We need the foot plate under the robot's pedestal. A hollow section 350 mm wide and 470 mm long stands centred on it, closed at both ends by upright plates 500 mm wide and 25 mm thick, so the steelwork is 520 mm long in all. The plate is levelled on four M16 bolts, 60 mm long with lock nuts 24 mm across flats, and then held down by four M20 floor anchors. Spanners must reach all eight from above. The arm's hardest movements put about 3 kN m of overturning moment on the floor, from any side. Keep the foot inside 600 by 800 mm. It stands indoors on concrete, amid welding dust. We build 120 a year.

Anchors and levelling bolts have to stand clear of the upright end plates, so the foot grows lengthwise: 500 by 680 mm. Both rows lie 312 mm from the middle, 52 mm beyond the end plates, which leaves room for a spanner. The anchors are at ±222 mm across and the levelling bolts at ±150 mm, so their nuts don't crowd each other.

Across the narrow way the foot tips over two levelling bolts, so the two far anchors share 3,000 / 0.372 = 8.1 kN, or 4 kN each. On the 52 mm lever, with 100 mm of plate working, 25 mm thickness sees 4,000 × 52 / (100 × 25² / 6) = 20 MPa. Tightening asks far more: at 160 N m an M20 anchor pulls about 160 / (0.2 × 0.020) = 40 kN, ten times as much. With only the levelling bolts under the plate, that bends it to some 200 MPa, close to the 225 MPa at which S235 of this thickness yields, and presses each bolt's 16 mm tip on the concrete with 40,000 / 201 = 200 MPa, which crushes it. So slotted steel shims, 60 mm square, must fill the gap under the plate at each anchor before it is tightened; they press on the floor with only about 15 MPa. The thickness also gives the M16 threads more than one and a half diameters, so no nuts are needed underneath.

S235 welds readily to the steelwork. The outline and holes are laser-cut, four holes are tapped, and the corners are rounded to 12 mm. It is painted with the frame.

The part in CadQuery (millimetres):

```python
"""Left sole."""

import cadquery as cq

SOLE_T = 25
LEFT_SOLE = (500, 680)
SOLE_INSET = 28
JACK_INSET = 75

size = LEFT_SOLE

anchors = (size[0] - 2 * SOLE_INSET, size[1] - 2 * SOLE_INSET)
jack_points = (size[0] - 2 * (JACK_INSET + 25), size[1] - 2 * SOLE_INSET)

result = (
    cq.Workplane("XY")
    .box(*size, SOLE_T, centered=(True, True, False))
    .edges("|Z")
    .fillet(12)
    .faces(">Z")
    .workplane(origin=(0, 0, SOLE_T))
    .rarray(*anchors, 2, 2)
    .hole(22)
    .faces(">Z")
    .workplane(origin=(0, 0, SOLE_T))
    .rarray(*jack_points, 2, 2)
    .hole(16)
)
```
